Needed: 100,000 bladed hubs a year for a cabinet fan that moves 180 m³/h against an estimated 60 Pa at 2,500 rpm.

All distances are along the axis from the rotor's front face.

- Rotor: 65 mm across, reaching 33.5 mm back, with a 16 mm pilot 2.5 mm high and three M4 holes on a 40 mm circle.
- The motor gives off 28 W inside the hub, which must get out.
- Shroud: a separate ring, to be joined permanently to the blade tips. Its inside runs from radius 65.6 at 4.5 mm in front to 75.5 at 20.5 mm behind, with a 0.8 mm step at 10.5 mm behind.
- Inlet guard: 13.5 mm in front. Motor plate: 44.5 mm behind.
- Smooth running: wheel and rotor are balanced together.
- V0, air up to 50 °C, hotter near the motor.
- The moulds may have slides but no collapsing cores.

The hub is a cone that widens downstream to 49 mm radius, matching the shroud. Air at the tips moves out from 66 to 74 mm radius, which ideally adds 0.6 x 262² x (0.074² - 0.066²) = 46 Pa to what the blades make by turning it.

Six blades, each spanning less than 47° of its 60° share, don't overlap in front view. The mould can form their fronts directly and their backs with slides. PA6-GF30 V0 stands the motor's heat.

The hub is hollow and leaves 0.8 mm round the rotor at its nose, more behind. Six windows of 12 x 20 mm in the nose let air flow along the motor and carry its heat off.

A 16.2 mm bore centres the wheel on the pilot. That leaves up to 0.1 mm of offset, so twelve pockets at the rear rim take balance weights. The tips are moulded 0.15 mm long, to melt into the shroud.

The part in FreeCAD (millimetres):

```python
"""Impeller. z = 0 is the inlet housing's outer face, 19.5 mm in front of the rotor's front face (HUB_Z); +z points downstream."""

import FreeCAD as App
import Part
from FreeCAD import Vector
import math

DEPTH = 107
PLATE = 2.5
PLAY = 0.2
DRAFT = 1
SEAT_Z = -36
FAN_L = DEPTH + SEAT_Z
BORE_R = 80
DISH_Z = 7
ROTOR_D = 65
MOTOR_L = 44.5
PILOT_D = 16
ROTOR_HOLES_R = 20
HUB_Z, HUB_END, HUB_R = FAN_L - DISH_Z - MOTOR_L, 50, 49
VENTS, VENT_R, VENT_L, VENT_W, VENT_Z = 6, 26, 12, 20, HUB_Z + 4  # cooling windows in the hub's nose
BLADES, FIRST_BLADE, CAMBER = 6, 7, 2.5
BLADE_ROWS = [(28, 12, 26, 52, 2.8), (78, 29, 13, 34, 1.8)]  # x, half chord, z of nose, z of tail, height
SHROUD = [(65.6, 15), (75.5, 40)]
WELD_STEP = [(70.7, 30), (71.5, 30)]
POCKETS = 12  # for balance weights, in the rear rim; the shroud has as many for the second plane
ORIGIN, AXIS = Vector(0, 0, 0), Vector(0, 0, 1)


def ring(shape, count, start=0):
    """Copies of a shape, evenly spaced about the axis."""
    return [shape.rotated(ORIGIN, AXIS, start + i * 360 / count) for i in range(count)]


def turned(points):
    """A solid of revolution from the (r, z) corners of its profile."""
    corners = [Vector(r, 0, z) for r, z in points]
    return Part.Face(Part.makePolygon(corners + corners[:1])).revolve(ORIGIN, AXIS, 360)


def blade_section(x, half, nose, tail, top):
    """A cambered section across the blade's radial line."""
    middle = (nose + tail) / 2 - CAMBER
    front = [Vector(x, half - 0.8, nose + 0.3), Vector(x, 0, middle), Vector(x, -half, tail)]
    back = [Vector(x, half, nose + top), Vector(x, 0, middle + top), Vector(x, -half, tail + top)]
    tip = Vector(x, half, nose + 0.6)
    return Part.Wire([
        Part.Arc(*front).toShape(),
        Part.makeLine(front[2], back[2]),
        Part.Arc(*back).toShape(),
        Part.makeLine(back[0], tip),
        Part.makeLine(tip, front[0]),
    ])


def balance_pockets(r, z, depth):
    """A ring of pockets. The wheel, screwed to its rotor, is balanced to G6.3 with putty in them, which is not drawn"""
    groove = turned([(r - 1, z), (r + 1, z), (r + 0.7, z + depth), (r - 0.7, z + depth)])
    height = 3 * abs(depth)
    web = Part.makeBox(4, 1.2, height, Vector(r - 2, -0.6, z - height / 2))
    return groove.cut(ring(web, POCKETS))


def vent_outline(z, grow):
    """A window's rounded outline, grown by its draft."""
    r = 2 + grow
    left, right, side = VENT_R + 2, VENT_R + VENT_L - 2, VENT_W / 2 - 2
    centres = [(right, side), (left, side), (left, -side), (right, -side)]
    arcs = [Part.makeCircle(r, Vector(x, y, z), AXIS, 90 * i, 90 * (i + 1)) for i, (x, y) in enumerate(centres)]
    edges = []
    for arc, following in zip(arcs, arcs[1:] + arcs[:1]):
        edges += [arc, Part.makeLine(arc.Vertexes[-1].Point, following.Vertexes[0].Point)]
    return Part.Wire(edges)


def hub_vents():
    """Windows before the blades bare the rotor's rim, and draw air along the motor through the hollow hub."""
    grow = VENT_Z * math.tan(math.radians(DRAFT))
    vent = Part.makeLoft([vent_outline(VENT_Z, 0), vent_outline(0, grow)], True, True)
    return ring(vent, VENTS, 180 / VENTS)


melt = 0

# Diagonal wheel, as welded; it is moulded with its tips longer by what melts
inside, nose = ROTOR_D / 2 + 0.8, HUB_Z - PLATE
blade = Part.makeLoft([blade_section(*row) for row in BLADE_ROWS], True, True)
hub = Part.makeCone(inside + 1.4, HUB_R, HUB_END - nose, Vector(0, 0, nose))
hub = hub.makeFillet(3, [min(hub.Edges, key=lambda e: e.CenterOfMass.z)])
rim = Part.makeCylinder(HUB_R, 1.5, Vector(0, 0, HUB_END))
impeller = hub.fuse(rim).removeSplitter()
impeller = impeller.fuse(ring(blade, BLADES, FIRST_BLADE)).removeSplitter()

# the tips melt into the shroud as a shear joint, until its step stops them; the hub is hollow, and sits on the rotor's pilot
tips = [(r + melt, z) for r, z in (SHROUD[1], *WELD_STEP[::-1], SHROUD[0])]
shroud = turned([(tips[-1][0], 0), (2 * BORE_R, 0), (2 * BORE_R, HUB_END), (tips[0][0], HUB_END), *tips])
hollow = turned([
    (0, 0),
    ((PILOT_D + PLAY) / 2, 0),
    ((PILOT_D + PLAY) / 2, HUB_Z),
    (inside, HUB_Z),
    (HUB_R - 5.2, HUB_END - 7),
    (HUB_R - 4.8, FAN_L),
    (0, FAN_L),
])
impeller = impeller.cut([shroud, hollow])
impeller = impeller.cut(hub_vents())
impeller = impeller.cut(balance_pockets(HUB_R - 2.8, HUB_END + 1.5, -4))
hole = Part.makeCylinder(2.25, PLATE, Vector(ROTOR_HOLES_R, 0, nose))
impeller = impeller.cut(ring(hole, 3))

result = impeller.removeSplitter()
Part.show(result)
```
